A clamp arm's root plate is screwed to the flat front of a sliding carrier, and a packing piece between them must keep the plate at least 5 mm clear of the other arm's carriers, which slide past behind it in the same plane as this one. Counting inward from the arm's gripping face and up or down from the carrier's middle, four M12 screws pass at 50 and 184 mm, 14 mm above and below; the root plate's tongue ends at 205 mm, and the carrier runs from 20 mm outside the face to 730 mm inside. The carrier's front is 65 mm high with 3 mm rounded edges, each screw clamps with about 46 kN, and 800 pieces are needed a year.

The piece only has to be flat, stiff in compression and of even thickness, so it is laser cut from 6 mm S355 plate. That leaves 6 mm for the passing carriers, 1 mm more than asked.

It is 57 mm high. The flat part of the carrier's front is 59 mm, so the spacer never rides up on the rounded edges. It runs from 20 mm outside the gripping face, flush with the carrier's end, to 222 mm inside, so the tongue is backed over its whole length.

One long piece takes all four screws and can't turn, as loose washers could. The holes are 13.5 mm for M12. The clamped faces are kept free of paint, which would creep and let the screws slacken.

CAD program (OpenSCAD, mm):

```openscad
// Spacer.

$fn = 96;

SPACER_T = 6;
BLADE_T = 20;
ARM_SCREWS = [for (along = [50, 184], up = [-14, 14]) [-along, up]];
ARM_HOLE = 13.5;
SPACER_REACH = 222;
SPACER_H = 57;
CORNER_R = 5;

module spacer() {
    translate([(BLADE_T - SPACER_REACH) / 2, 0])
        offset(r = CORNER_R)
            offset(delta = -CORNER_R)
                square([SPACER_REACH + BLADE_T, SPACER_H], center = true);
}

module arm_holes() {
    for (p = ARM_SCREWS)
        translate(p)
            circle(d = ARM_HOLE);
}

translate([0, SPACER_T, 0])
    rotate([90, 0, 0])
        linear_extrude(height = SPACER_T)
            difference() {
                spacer();
                arm_holes();
            }
```
